In a battery pack whose cells are joined in series above a circuit board, this part joins the copper tabs of neighbouring cells and ties them to the board, carrying 50 A for a few minutes. Cell ends face each other across gaps of 7 or 11 mm, centred over the part, and from each end a tab foot 0.3 thick reaches 3.2 mm into the gap, 16 wide at its tip, to be laser-welded from above after the board is soldered; cells vary by ±0.5 mm in length, and their undersides are 2.7 mm above the board. At ten to a module, four of them under a single tab at the end of a row, the need is 500,000 a year.

Fifty amps and a weld call for solid copper, and a flat plate suits the board's own soldering line. I blank it from 0.76 mm copper strip, tumble it and plate it with nickel, which solders well and takes the laser better than bare copper.

It is 10 mm along the cells and 15 across. In a 7 mm gap it runs 1.5 mm under each cell, with nearly 2 mm of air above it, so both feet lie on it over their whole reach, whatever the cells' length. In an 11 mm gap each foot still has 2.7 mm on it. From tab to tab the current density is 50 / (15 x 0.76) = 4.4 A/mm².

The plate is 2.5 times as thick as the foot, which leaves copper between the weld and the solder beneath. Corners have a 1 mm radius. One size serves every gap and the row ends.

CAD program (CadQuery, mm):

```python
"""Cell link. Soldered to the board with its other parts; the tabs' feet are welded onto it later, so no solder heats a cell."""

import cadquery as cq

LINK_L = 10
LINK_W = 15
LINK_T = 0.76
LINK_R = 1
length = LINK_L
width = LINK_W
r = LINK_R
t = LINK_T

pad = (
    cq.Workplane("XY")
    .rect(length, width)
    .extrude(t)
    .edges("|Z")
    .fillet(r)
)

result = pad
```
